Volume is 12,000 a year: 24 in each sample-extraction manifold. The part carries a liquid sample through the lid of a vacuum chamber, from a stopcock above to a needle below, and comes out for rinsing.

Heights are from the lid's top face.

- **Lid:** 15 mm thick, 6.7 mm hole, with a counterbore 9 mm across and 2 mm deep that opens to 9.6 mm at the surface. An O-ring 6.5 × 1.5 mm lies in it.
- **Nut:** bought, 1/4-28, 5.5 mm high, against the lid's underside.
- **Stopcock:** male Luer slip, 6% taper, 3.96 mm tip at +2 mm, wedged 6 mm deep. Its handle sweeps down to +3.5 mm, between 5.5 and 10.5 mm from the axis.
- **Needle:** female Luer, 4.29 mm mouth at −25 mm, also wedged 6 mm.

Stopcocks are pushed in with 25 N. The seal must hold 66 kPa even if the nut slackens. Samples contain water, methanol, acetonitrile or ethanol, at 5 to 40 °C; the passage must be at least 1 mm.

A joint inside the lid could trap sample, so both Luers and the shank are one moulding. Medical PP suits the solvents and clean samples, and 12,000 a year pays for the mould.

The female Luer stands 8 mm above the lid and the male one ends 31 mm below its top face. Both tapers are 8.5 mm long, so neither bottoms at 6 mm.

The shank is 6.6 mm at the top, which squeezes the O-ring about 20% radially. The nut only holds the fitting down. The shank's thread starts 3 mm inside the lid and runs 2 mm past the nut, so the nut can always pull tight.

A hexagon flange, 11 mm across flats, covers the counterbore's 9.6 mm mouth and can be held while the nut is turned. At 2.5 mm thick it passes 1 mm under the stopcock's handle.

The passage widens from 2.3 mm at the bottom to 3.2 mm across below the upper Luer, so its long core pin draws out upwards. The male tip keeps a 0.8 mm wall.

The part in CadQuery (millimetres):

```python
"""Port fitting. Bulkhead in one piece, so the sample meets no joint: female Luer on a hexagon flange, threaded shank, male Luer."""

import math

import cadquery as cq

LID_T = 15
LUER_TIP, LUER_MOUTH, LUER_TAPER, LUER_L = 3.96, 4.29, 0.06, 8.5
HUB_D = 6.4
BORE = 2  # sample passage
FITTING_D = 6.35
HEX_AF, FLANGE_T, FITTING_H = 11, 2.5, 8
FITTING_BORE = 3.2
FITTING_TAIL = 7.5
FITTING_THREAD = 10.5
SHANK_D = 6.6
SHANK_END = -LID_T - FITTING_TAIL
LUER_ROOT, LUER_FLOOR = LUER_TIP + LUER_TAPER * LUER_L, LUER_MOUTH - LUER_TAPER * LUER_L


def section(points, plane="XZ"):
    """Half section of a round piece from (diameter, height) pairs."""
    return cq.Workplane(plane).polyline([(d / 2, h) for d, h in points]).close()


tip = SHANK_END - LUER_L
flange = cq.Workplane("XY").polygon(6, HEX_AF / math.cos(math.pi / 6)).extrude(FLANGE_T, taper=1)
body = section([(0, tip), (LUER_TIP, tip), (LUER_ROOT, SHANK_END), (FITTING_D, SHANK_END), (FITTING_D, SHANK_END + FITTING_THREAD),
                (SHANK_D, 0), (HUB_D, FITTING_H), (0, FITTING_H)]).revolve(360, (0, 0, 0), (0, 1, 0))
passage = section([(0, tip), (BORE + 0.3, tip), (FITTING_BORE, FITTING_H - LUER_L - 0.5), (LUER_FLOOR, FITTING_H - LUER_L),
                   (LUER_MOUTH, FITTING_H), (0, FITTING_H)]).revolve(360, (0, 0, 0), (0, 1, 0))
fitting = flange.union(body).cut(passage)

result = fitting
```
